Brings the light of a small signal lamp to the front of a relay, where it must be seen from the side as well. Take the rear face of the housing's panel as zero. The panel has a 3.95 mm hole, 2.7 mm long. The lamp's top is 7.1 mm behind zero, under clear gel whose surface is 6.8 mm behind. A wall round the gel ends 5.0 mm behind zero, with its inner face only 1.15 mm from the hole's axis. The housing's side wall is 2.1 mm from the axis, on the same side. Two more of the housing's walls stand behind the panel. A pocket's wall runs square to the side wall, 2.8 mm from the axis. The plug socket's wall runs parallel to the side wall, 1.05 mm beyond the axis, and begins 2.0 mm along from it, away from the pocket. The guide goes in from behind and must stay put without glue when a thumb presses it. One per relay, 100,000 a year.

Clear PC V0, injection moulded, carries the light and withstands a thumb.

The body is 4 mm in diameter, pressed into the 3.95 mm hole. Two ears behind the panel set its depth and stop it from coming out forward. The side wall leaves no room for a full collar, so the ears are 1.6 mm wide and stand out only along the wall, 5.2 mm over both. That clears the pocket's wall by 0.2 mm and the plug socket's by 0.25 mm.

In front, a dome rises 0.9 mm above the panel so that the light shows from the side.

Toward the lamp the body must stop short of the gel's wall, so it ends 4.9 mm behind the panel, where a thumb can push it only 0.1 mm before it lands on that wall. From there a stub 2 mm in diameter reaches down inside the wall, with 0.15 mm to spare. It ends 0.3 mm above the gel and 0.6 mm from the lamp, close enough to catch most of the light without touching the gel.

The model, in build123d:

```python
"""Light guide. Pressed into the housing up to its ears; its stub stands over the lamp. z = 0 is the ears' face."""

from build123d import *

WALL = 1.2
PLAY = 0.1
FRONT_Z = 29.5
WELL_Z = 23
RECESS_Z = 28
LENS_D = 4
LENS_RISE = 0.9
GUIDE_EARS = (1.6, 5.2)
GUIDE_STUB = 2
GEL_Z = 20
PANEL_Z = RECESS_Z - WALL
RIM_Z = WELL_Z - WALL

rim, shoulder, end = FRONT_Z - PANEL_Z, RIM_Z + PLAY - PANEL_Z, GEL_Z + 3 * PLAY - PANEL_Z
with BuildPart() as guide:
    with BuildSketch(Plane.XZ):
        with BuildLine():
            Polyline((0, rim + LENS_RISE), (0, end), (GUIDE_STUB / 2, end), (GUIDE_STUB / 2, shoulder),
                     (LENS_D / 2 - PLAY, shoulder), (LENS_D / 2, 0), (LENS_D / 2, rim))
            TangentArc((0, rim + LENS_RISE), (LENS_D / 2, rim), tangent=(1, 0))
        make_face()
    revolve()
    with BuildSketch():
        Rectangle(*GUIDE_EARS)
    extrude(amount=-WALL)

result = guide.part
```
